We need the top structure of a 225 g gyroscope toy. It steadies the motor's upper end, carries two eyes and is what a child grabs.

Datum: spin axis, deck's top face at z 0, front at −y. Four sockets in the deck, bore 3.3, open upward at z 3.0, at (±14.6, ±43.6). The motor's can is 20.1 × 15.1 (flats front and rear) and ends at z 25.6. Two tags with leads stand 1.1 out of its front flat, at x ±5.4, z 22.8 to 24.4. Above it is a boss 10 across and 2.3 high, then the shaft to z 29.8. Two deck sleeves end at (0, ±14), z 10.7. Keys (shank 3.4, bit 4.9 × 1.8, grip 20.8) come down through you and hook at z 7.6 with a quarter turn, which a 1.4 pip, 0.35 proud of the shank and 8.0 below the head, must hold. The eyes are hollow balls, 14.8 across, centred at (±26.9, −25.6, 23.1), with 2.2 holes along y and a 2.9 side notch facing the axis.

The motor sheds 0.7 W and needs air. Expect falls from a metre. 200,000 a year, without side slides.

An open cage of rods lets air reach the motor, and all but its eye stalks can be one ABS moulding. All rods lie so that the mould opens along z, with the parting stepping along legs, arches and stalks.

A ring of 3.2 mm rod ties everything together. Four 3.1 mm legs drop from its corners into the deck's sockets, and two 2.8 arches cross to the key sleeves. The joints are blended 0.6 mm, because a sharp corner between rods would crack first. So are the corners where the arches meet the sleeves. For this the arches rise 4.5 mm above the ring, as at 4.9 mm the blend would run over the sleeves' top edge.

The cap reaches 7.3 mm down over the can and leaves the middle bare. Three crush ribs grip the motor's boss, and four pips press the can onto its seat. The sleeves stand on those of the deck, so the keys clamp solid plastic.

From an open crown that ends at z 29.6 the turning shaft would stand out 0.2 mm, or 0.5 mm with its end float, just where a child grabs: it could wind up hair. So a 1.2 mm roof closes the crown, from z 30.6 to 31.8, which is 0.5 mm above the shaft at its highest. The hole is drafted from below, and the crush ribs run up to the roof, so that the mould's core can leave. The flywheel, the lower frame and the worm go on before the cage, while the shaft's upper end can still be backed against the presses.

Each stalk ends in a 2 mm cross peg, which stops the eye turning or pulling off. Stalks of ABS would be the weak point: they bear about 3 N at 24 MPa, while the toy alone weighs 2.2 N. A fall from a metre brings 2.2 J, and such a stalk springs back from only about 0.001 J, so a fall on an eye would break it or leave it bent. The stalks and their pegs are therefore TPU of 95 Shore A, 2.8 mm thick, which folds and springs back. A second shot moulds them on, each with a collar 1.2 mm thick round the ring's rod, which runs 6 mm rearward from the stalk's front edge, clear of the leg. Between collar and eye 5.3 mm of stalk are free, so a fold through a right angle stretches its outside by 1.4 × 1.57 / 5.3, or 41%, while this TPU tears at about 400%. Falls must still be tested, and so must a pull on the eyes, as soft pegs hold less.

The model, in CadQuery, in which both shots are joined in one solid:

```python
"""Cage. Origin on the spin axis, in the plane of the ring of rods, 21.9 above the deck's top face.

DECK_TOP, CAGE_Z, CAP_LOW, KNEE_Z, EYE_AT and the like count from the floor, 64 below that face.
"""

import math
import cadquery as cq

WALL, THIN_WALL, RIB = 1.4, 1.2, 1.0
DRAFT = 0.7
LEAD_IN, LAND = 0.3, 2.5  # a land is the length of a seat that has no draft
CRUSH = 0.2
SLIP = 0.1
RUN = 0.2
STACK_PLAY = 0.3
DECK_TOP = 64.0
CAGE_Z, CAP_LOW, CAP_TOP, SLEEVE_TOP, CROWN_TOP = 85.9, 82.3, 91.3, 92.4, 95.8
RING_R = 46.0
LEG_ANGLE = 18.5
POST_D = 7.8
KEY_D = 3.4
KEY_T = 1.8
KEY_BIT_L = 4.9
KEY_SLOT_PLAY = 0.25
KEY_PIP_D, KEY_PIP_H, KEY_PIP_Z = 1.4, 0.35, 8.0
TRAY_SIDE_H = 10.7
MOTOR_L = 25.0
MOTOR_TAIL_D = 10.0
MOTOR_Z, MOTOR_EDGE_R = CAP_TOP - WALL - STACK_PLAY - MOTOR_L, 1.0
TAIL_RIBS = 3
MOTOR_PIP_AT = (6.6, 3.6)
CAP_W, CAP_L, CAP_CORNER_R, CAP_EDGE_R, CROWN_D = 23.0, 20.4, 3.0, 2.6, 14.0
SLEEVE_Y, SLEEVE_WEB_W = 14.0, 5.4
SLEEVE_LOW = DECK_TOP + TRAY_SIDE_H
ROD_D, LEG_D, ARCH_D, ROD_BLEND_R = 3.2, 3.1, 2.8, 0.6
CORNER, CORNER_R, RAIL_X = (10.2, 29.2), 3.0, 15.0
ARCH_RISE = 4.5  # leaves room for the blends under the sleeves' top edge
KNEE_Z = 68.8
KNEE_R = 3.0
EYE_AT = (26.9, -25.6, 87.1)
EYE_D = 14.8
EYE_PEG_D = 2.0
EYE_PEG_L = 6.4
STALK_COLLAR_L = 6.0
SLOPE = math.tan(math.radians(DRAFT))


def corners(x, y):
    return [(x, -y), (-x, -y), (-x, y), (x, y)]


def on_ring(angle):
    return corners(RING_R * math.sin(math.radians(angle)), RING_R * math.cos(math.radians(angle)))


LEG_SOCKETS = on_ring(LEG_ANGLE)
SLEEVES = [(0, -SLEEVE_Y), (0, SLEEVE_Y)]


def turned(profile, places=((0, 0),)):
    """Revolves an outline of (radius, z) about an upright axis at each place."""
    body = cq.Workplane("XZ").polyline(profile).close().revolve(360, (0, 0, 0), (0, 1, 0)).val()
    return cq.Workplane("XY").pushPoints(places).eachpoint(lambda place: body.moved(place))


def boss(places, d, root, tip, edge=0.0, slope=SLOPE):
    """A drafted round from z = root to z = tip, its far edge broken."""
    r, way = d / 2 - abs(tip - root) * slope, math.copysign(1, tip - root)
    end = [(r, tip - way * edge), (r - edge, tip)] if edge else [(r, tip)]
    return turned([(0, root), (d / 2, root), *end, (0, tip)], places)


def block(places, width, length, root, tip):
    """A drafted rib or pocket from z = root to z = tip."""
    plan = cq.Workplane("XY", origin=(0, 0, root)).pushPoints(places).rect(width, length)
    return plan.extrude(tip - root, taper=DRAFT)


def slots(places, length, width, turn, root, tip):
    """Drafted slots from z = root to z = tip."""
    plan = cq.Workplane("XY", origin=(0, 0, root)).pushPoints(places).slot2D(length, width, turn)
    return plan.extrude(tip - root, taper=DRAFT)


def rounded(width, length, r):
    return cq.Sketch().rect(width, length).vertices().fillet(r)


def crush_ribs(d, count, root, tip):
    """Ribs in a bore on the axis, which leave the diameter d free, and grip what enters at z = tip."""
    places = cq.Workplane("XY").polarArray((d + RIB) / 2, 90, 360, count).vals()
    return boss(places, RIB, root, tip, LEAD_IN, slope=0)


def keyhole(body, places, mouth, waist, floor, turn):
    """A way for a key: a bore that guides its shank at the waist and is drafted from there, with a slot at the angle turn for its bit."""
    r = (KEY_D + SLIP) / 2
    high, low = waist + LAND / 2, waist - LAND / 2
    mouth_r, floor_r = r + (mouth - LEAD_IN - high) * SLOPE, r + (low - floor) * SLOPE
    profile = [(0, mouth), (mouth_r + LEAD_IN, mouth), (mouth_r, mouth - LEAD_IN), (r, high), (r, low), (floor_r, floor), (0, floor)]
    body = body.cut(turned(profile, places))
    for end in (mouth, floor):
        play = KEY_SLOT_PLAY + 2 * abs(end - waist) * SLOPE
        body = body.cut(slots(places, KEY_BIT_L + play, KEY_T + play, turn, end, waist))
    return body


def pip_grooves(places, start, collar, turn):
    """Grooves in a key's way, from its open end at z = start to just past the pip of a key whose collar is at z = collar."""
    way = math.copysign(1, collar - KEY_PIP_Z - start)
    length = abs(collar - KEY_PIP_Z - start) + KEY_PIP_D
    grown = 2 * length * SLOPE
    return slots(places, KEY_D + 2 * KEY_PIP_H + KEY_SLOT_PLAY + grown, KEY_PIP_D + grown, turn, start, start + way * length)


def rod(path, d, seam=None):
    """A round rod along a line, an arc or a wire."""
    section = cq.Workplane(cq.Plane(path.startPoint(), seam, path.tangentAt(0)))
    return section.circle(d / 2).sweep(path, transition="transformed")


def blended(body, branch):
    """Joins a branch to a body, with a blend where their surfaces meet."""
    old = cq.Compound.makeCompound(body.edges().vals() + branch.edges().vals())

    def is_new(edge):
        return old.distance(cq.Vertex.makeVertex(*edge.positionAt(0.5).toTuple())) > 1e-3

    return body.union(branch).edges().filter(is_new).fillet(ROD_BLEND_R)


def rail_x(y):
    rise = RAIL_X - CORNER[0]
    r = (CORNER[1] ** 2 + rise**2) / (2 * rise)
    return RAIL_X - r + math.sqrt(r**2 - y**2)


def ring_path():
    """The middle line of the cage's ring of rods."""
    x, y = CORNER
    plan = (
        cq.Workplane("XY")
        .moveTo(-x, -y)
        .lineTo(x, -y)
        .threePointArc((RAIL_X, 0), (x, y))
        .lineTo(-x, y)
        .threePointArc((-RAIL_X, 0), (-x, -y))
        .close()
        .val()
    )
    return plan.fillet2D(CORNER_R, plan.Vertices())


def leg_top():
    """The middle of one of the ring's corners."""
    x, y, _ = min(ring_path().Edges(), key=lambda edge: edge.Length()).positionAt(0.5).toTuple()
    return abs(x), abs(y)


def stalk_path():
    return (
        cq.Workplane("XZ", origin=(0, eye_y, 0))
        .moveTo(-eye_x - EYE_PEG_D, eye_z)
        .lineTo(-eye_x + EYE_D / 2, eye_z)
        .tangentArcPoint((-rail_x(eye_y), 0), relative=False)
        .wire()
        .val()
    )


def cage_rods():
    """The ring, with arches and legs blended into it, and the arches into the sleeves for two keys."""
    foot = DECK_TOP - CAGE_Z + LEAD_IN
    x = rail_x(SLEEVE_Y)
    branches = [(cq.Edge.makeThreePointArc((-x, y, 0), (0, y, ARCH_RISE), (x, y, 0)), ARCH_D) for _, y in SLEEVES]
    for top, socket in zip(corners(*leg_top()), LEG_SOCKETS):
        leg = cq.Wire.makePolygon([(*top, 0), (*socket, KNEE_Z - CAGE_Z), (*socket, foot)])
        branches.append((leg.fillet(KNEE_R), LEG_D))
    rods = cq.Workplane("XY")
    for path in ring_path().Edges():
        # Seams on top, but on the long rails, where the arches land, at the side
        seam = (0, 0, 1) if path.Length() < CORNER[1] else None
        rods = rods.union(rod(path, ROD_D, seam))
    for path, d in branches:
        rods = blended(rods, rod(path, d))
    # The sleeves are turned so that their seams lie clear of the blends
    sleeves = cq.Workplane("XY").polarArray(SLEEVE_Y, 90, 360, 2).vals()
    rods = blended(rods, boss(sleeves, POST_D, 0, SLEEVE_TOP - CAGE_Z, RUN))
    return rods.union(boss(sleeves, POST_D, 0, SLEEVE_LOW - CAGE_Z, SLIP))


low, top = CAP_LOW - CAGE_Z, CAP_TOP - CAGE_Z
roof = CROWN_TOP - THIN_WALL - CAGE_Z  # the underside of the crown's roof, clear of the turning shaft
eye_x, eye_y, eye_z = EYE_AT[0], EYE_AT[1], EYE_AT[2] - CAGE_Z

# Cap over the motor, with its crown and the webs to the sleeves
cap = rounded(CAP_W, CAP_L, CAP_CORNER_R)
cage = cq.Workplane("XY").placeSketch(cap).extrude(top, taper=DRAFT).faces(">Z").edges().fillet(CAP_EDGE_R)
cage = cage.union(cq.Workplane("XY").placeSketch(cap).extrude(low, taper=DRAFT))
for end in (low, top - RUN):
    cage = cage.union(block([(0, side * CAP_L / 2) for side in (-1, 1)], SLEEVE_WEB_W, 3 * WALL, 0, end))
cage = cage.union(boss([(0, 0)], CROWN_D, top, CROWN_TOP - CAGE_Z, LEAD_IN))
room = (
    cq.Workplane("XY", origin=(0, 0, low))
    .placeSketch(rounded(CAP_W - 2 * THIN_WALL, CAP_L - 2 * THIN_WALL, CAP_CORNER_R - THIN_WALL))
    .extrude(top - WALL - low, taper=DRAFT)
    .faces(">Z")
    .edges()
    .fillet(MOTOR_EDGE_R)
)
cage = cage.cut(room).cut(boss([(0, 0)], MOTOR_TAIL_D + RUN, top - WALL, roof))
# Ribs grip the motor's tail, lightly enough for a hand to lift the cage, and four pips press the can onto its seat
can_top = MOTOR_Z + MOTOR_L - CAGE_Z
cage = cage.union(crush_ribs(MOTOR_TAIL_D - SLIP, TAIL_RIBS, roof, top - WALL))  # up to the roof, so that the mould's core can leave
cage = cage.union(boss(corners(*MOTOR_PIP_AT), RIB, top - WALL, can_top - CRUSH / 2, LEAD_IN))
cage = cage.union(cage_rods())
cage = keyhole(cage, SLEEVES, SLEEVE_TOP - CAGE_Z, 0, SLEEVE_LOW - CAGE_Z, 90)
cage = cage.cut(pip_grooves(SLEEVES, SLEEVE_LOW - CAGE_Z, SLEEVE_TOP - CAGE_Z, 0))
# The legs end in pegs
foot = DECK_TOP - CAGE_Z
cage = cage.union(turned([(0, foot), (LEG_D / 2 - LEAD_IN, foot), (LEG_D / 2, foot + LEAD_IN), (0, foot + LEAD_IN)], LEG_SOCKETS))

# The second shot, in TPU of 95 Shore A: an eye's stalk with its cross peg, and a collar, through which the ring's rod runs on in ABS
front = eye_y - ARCH_D / 2
collar = cq.Edge.makeThreePointArc(*[cq.Vector(-rail_x(y), y, 0) for y in (front, front + STALK_COLLAR_L / 2, front + STALK_COLLAR_L)])
cross_peg = (
    cq.Workplane("XZ", origin=(-eye_x, eye_y + EYE_PEG_L / 2, eye_z))
    .circle(EYE_PEG_D / 2)
    .extrude(EYE_PEG_L)
    .edges("%CIRCLE")
    .chamfer(LEAD_IN)
)
stalk = blended(rod(collar, ROD_D + 2 * THIN_WALL), rod(stalk_path(), ARCH_D)).union(cross_peg)

# Both shots leave the mould as one piece
result = cage.union(stalk).union(stalk.mirror("YZ"))
```
